Ten times a year we need a cover for the top of a gripper's forearm, over wires that heat to 90 °C.

Datum: rear end of the beam, x forward, and the wires' plane as z 0, in mm. Two side plates stand 11 apart. Each has a blind groove, 1.3 deep and 1.6 high with its floor at z 5.6, from x 1 to x 106.7. The cover must stay in these grooves without screws once both plates are on. The wire terminals lie at about x 22 and must be closed off from above. From x 34 forward the wires need air to cool. The beam's rear wall ends at z 2.8, and the gap above it has to be closed too. A moving part comes as close as x 107.9 in front.

A child or parent may press anywhere with a fingertip, up to 30 N. Nothing may then touch the wires.

The grooves hold the cover along its whole length, so it can be one thin plate. PA12 printing gives the vents and the rear apron in one piece, used as printed.

It is 13.2 mm wide and 105.3 mm long. Between the side plates it is 1.8 mm thick, over a width of 10.6 mm, and its edges are 1.3 mm thick. Each edge reaches 1.1 mm into its groove and has 0.3 mm of play in height. Fourteen slots, 2 mm wide at 5 mm pitch, let the heat rise but don't admit a fingertip. Over the terminals the plate is closed, and at the rear an apron drops to 0.2 mm above the wall.

The 3 mm strips between slots carry the press. A fingertip 8 mm wide can land centred on one of them and barely reach the next. With 30 N on that one strip, spread over 8 mm of the 11 mm span, the moment is 30 × (11/4 − 8/8) = 52 N·mm. In a plate 1.3 mm thick throughout, a strip has only 0.85 mm³. That is 62 MPa, against about 45 for the nylon, and such a cover can break over the hot wires. So the plate is thickened upward to 1.8 mm between the side plates, and only its edges stay at 1.3 mm for the grooves. A strip then has 1.62 mm³ and bears 32 MPa; a press test should confirm it.

The part in CadQuery (millimetres):

```python
"""Wire guard. The origin lies 220 mm forward of the beam's rear end and 3.6 mm above the wires' plane."""

import cadquery as cq

PRINT_PLAY = 0.2  # a side, between printed faces that slide or are bonded
GAP = 11  # between the plates
INNER = GAP / 2
REAR_X = -220
WALL_TOP = -0.8
GUARD_T, GUARD_Z, GUARD_FRONT, GUARD_IN = 1.3, 2, -113.5, 1.1
GUARD_REAR = REAR_X + 1.2
GUARD_MID_T = 1.8  # between the side plates, where a fingertip can press on a single strip
GUARD_VENT_X, GUARD_VENT_COUNT, GUARD_VENT_PITCH, GUARD_VENT_L, GUARD_VENT_W = -152, 14, 5, 9.6, 2


def block(xs, half_width, zs):
    """A box between two x and two z, centred on the middle plane."""
    return cq.Workplane("XY", origin=(xs[0], 0, zs[0])).box(
        xs[1] - xs[0], 2 * half_width, zs[1] - zs[0], centered=(False, True, False)
    )


vents = (
    cq.Workplane("XY", origin=(GUARD_VENT_X, 0, GUARD_Z))
    .rarray(GUARD_VENT_PITCH, 1, GUARD_VENT_COUNT, 1)
    .slot2D(GUARD_VENT_L, GUARD_VENT_W, 90)
    .extrude(GUARD_MID_T)
)

guard = (
    block((GUARD_REAR, GUARD_FRONT), INNER + GUARD_IN, (GUARD_Z, GUARD_Z + GUARD_T))
    .union(block((GUARD_REAR, GUARD_FRONT), INNER - PRINT_PLAY, (GUARD_Z, GUARD_Z + GUARD_MID_T)))  # thicker between the side plates
    .union(block((GUARD_REAR, GUARD_REAR + GUARD_T), INNER - PRINT_PLAY, (WALL_TOP + PRINT_PLAY, GUARD_Z)))  # rear apron
    .cut(vents)
)

result = guard
```
